200,000 a year of the ring that joins a ball bearing to a plain 25.4 mm h7 shaft. Take the ball plane as datum.

- Balls: nine of 7.94 mm on a 39 mm pitch circle, 0.02 mm radial play, up to 3.9 kN on one ball.
- Shaft lock: two 1/4-28 set screws, 120 degrees apart, at the front. They must clear a housing boss that ends 11 mm ahead.
- Rubber lips, 33.3 mm free bore, run on the ring about 7 mm each side. The front one slides on over the front end.
- Slingers, 33.73 mm bore, press on each side and grip from 9.1 to 11.1 mm.
- Cage bore: 34.8 mm.
- Room: 24 mm ahead, 16 mm behind.
- At assembly the ring swings end over end about its centre inside a 52 mm spherical seat.

Thrust reaches 1.5 kN.

The raceway must be hard, while the screw threads must stay tough. 100Cr6 with only the raceway zone induction hardened gives both. The ring is turned from tube and tapped before hardening, then ground and honed.

A 33.8 mm outside gives the slingers 0.07 mm of press and the lips 0.25 mm of squeeze on the radius. It leaves a 4.2 mm wall, enough for 4.2 screw threads, and 2.8 mm of steel under the 4.13 mm raceway.

The screws sit 14.8 mm ahead, beyond both boss and slinger, and the ring ends 5 mm further on, at 19.8 mm. Behind, 14.3 mm is enough for lip and slinger. The screw holes are countersunk to 7.2 mm for the front lip to slide over. A 6.7 mm countersink would be too small: it goes 0.18 mm deep, while the round outside falls away 0.30 mm at the sides of each hole, so the edge there would stay sharp and could cut the lip. At 7.2 mm it goes 0.43 mm deep and breaks the whole rim, which still leaves 4.2 threads and 0.1 mm to the slinger.

A square front corner would reach 26.03 mm from the centre and foul the 26 mm seat radius as the ring swings. The 0.6 mm chamfer brings it to about 25.6.

The part in OpenSCAD (millimetres):

```openscad
// Inner ring.

$fn = 180;

INCH = 25.4;
BALL_D = 7.94;
PITCH_D = 39;
RACE_R = 4.13;
RACE_PLAY = 0.005;  // 0.02 of radial play in all, set by sorting the balls
BORE = INCH;  // for a 1 inch shaft, ISO 9628
SHOULDER_D = 33.8;
INNER_FRONT = 19.8;
INNER_BACK = 14.3;
INNER_CHAMFER = 0.6;
SCREW_D = INCH / 4;
SCREW_Z = INNER_FRONT - 5;
SCREW_ANGLES = [0, 120];
SCREW_SINK = 7.2;  // countersunk for the front lip, wide enough to break the whole rim
eps = 0.01;

// Radius at which the arc of the inner raceway has its centre.
race_centre = PITCH_D / 2 - (BALL_D / 2 + RACE_PLAY - RACE_R);

// Rectangle with its low corner at the origin and all corners chamfered by c.
module chamfered_rectangle(w, h, c) {
    hull() {
        translate([c, 0]) square([w - 2 * c, h]);
        translate([0, c]) square([w, h - 2 * c]);
    }
}

module section() {
    difference() {
        translate([BORE / 2, -INNER_BACK])
            chamfered_rectangle((SHOULDER_D - BORE) / 2, INNER_BACK + INNER_FRONT, INNER_CHAMFER);
        translate([race_centre, 0]) circle(RACE_R);
    }
}

// Countersunk screw hole, from the axis of the ring out along +z.
module screw_hole() {
    r = SHOULDER_D / 2;
    rotate_extrude()
        polygon([
            [0, 0],
            [SCREW_D / 2, 0],
            [SCREW_D / 2, r - (SCREW_SINK - SCREW_D) / 2],
            [SCREW_SINK / 2 + eps, r + eps],
            [0, r + eps]
        ]);
}

difference() {
    rotate_extrude() section();
    for (a = SCREW_ANGLES)
        rotate([0, 0, a])
            translate([0, 0, SCREW_Z])
                rotate([0, 90, 0])
                    screw_hole();
}
```
